A sliding cover above a robot's deck is driven by a lead screw below it. This part joins the two.

Datum: the cover's underside at its rear face, x = 0 on the centre line, z up, travel along y.
- The cover's rear face has M3 threads at z = 5 and 14.
- The deck lies between z = -10 and -16. Its slot runs from x = -18 to 10, and a heater cable shares it on the -x side.
- Screw axis at x = 0, z = -42; the 8 mm screw runs on under the cover. The nut has a 10.2 mm spigot, a 22 mm flange against this part's rear face, 10 mm behind the cover, and M3 holes 8 mm either side of the axis.
- The cable needs an M3 fixing point at z = -24 on the -x side.
- Force along y: 75 N in use, 270 N when the cover is driven onto its stop to find zero.

Quantity: 300 a year.

Finding zero against a stop sets the load: 270 N, 47 mm below the lower of the cover's two screws, is 12.7 N·m at that screw when the arm is pulled away from the cover.

The arm is a flat T of 6061-T6, milled from 10 mm plate, with its stem up. The stem is 14 mm wide, and the 3.4 mm screw hole leaves 10.6 mm, so its modulus there is 10.6 × 10² / 6 = 177 mm³ and the stress 72 MPa, about a quarter of yield. In the deck slot the stem keeps 3 mm on one side and 11 mm on the other, where the cable runs.

Below the deck the arm widens to 26 mm to back the nut's 22 mm flange. A 10.5 mm hole takes the nut's spigot with a little play and lets the screw run on, and two M3 threads hold the nut. Two clearance holes at the top take the screws into the cover. One M3 thread in the stem's side holds the cable clip, so the cable travels with the arm. All outline corners are rounded 2.5 mm.

The part in CadQuery (millimetres):

```python
"""Hood arm. The hood is the sliding cover; its rear face lies at y = 50 here, and the arm runs from there to y = 60."""

import cadquery as cq

SIDES = (-1, 1)
DECK_T = 6
HOOD_SIZE = (190, 100)
HOOD_LOW = 10
PLATE_T, STAND = 10, 26
PITCH = {2.5: 0.45, 3: 0.5, 4: 0.7, 5: 0.8, 6: 1}
CLEARANCE = {2.5: 2.9, 3: 3.4, 4: 4.5, 5: 5.5, 6: 6.6}

axis = -HOOD_LOW - DECK_T - STAND
corners = [(-13, axis - 12), (13, axis - 12), (13, axis + 10), (7, axis + 10), (7, 19), (-7, 19), (-7, axis + 10), (-13, axis + 10)]

result = (
    cq.Workplane("XZ", origin=(0, HOOD_SIZE[1] / 2 + PLATE_T, 0))
    .polyline(corners).close()
    .extrude(PLATE_T)
    .edges("|Y").fillet(2.5)
    # lead screw nut
    .moveTo(0, axis).circle(10.5 / 2).cutBlind(PLATE_T)
    # hood arm screws
    .pushPoints([(0, z) for z in (5, 14)]).circle(CLEARANCE[3] / 2).cutBlind(PLATE_T)
    # hood nut screws
    .pushPoints([(s * 8, axis) for s in SIDES]).circle(3 / 2).cutBlind(PLATE_T)
    # hood clip screw
    .copyWorkplane(cq.Workplane("YZ", origin=(-7, 55, -24)))
    .circle(3 / 2).cutBlind(6 + 4 * PITCH[3] - 2)
)
```
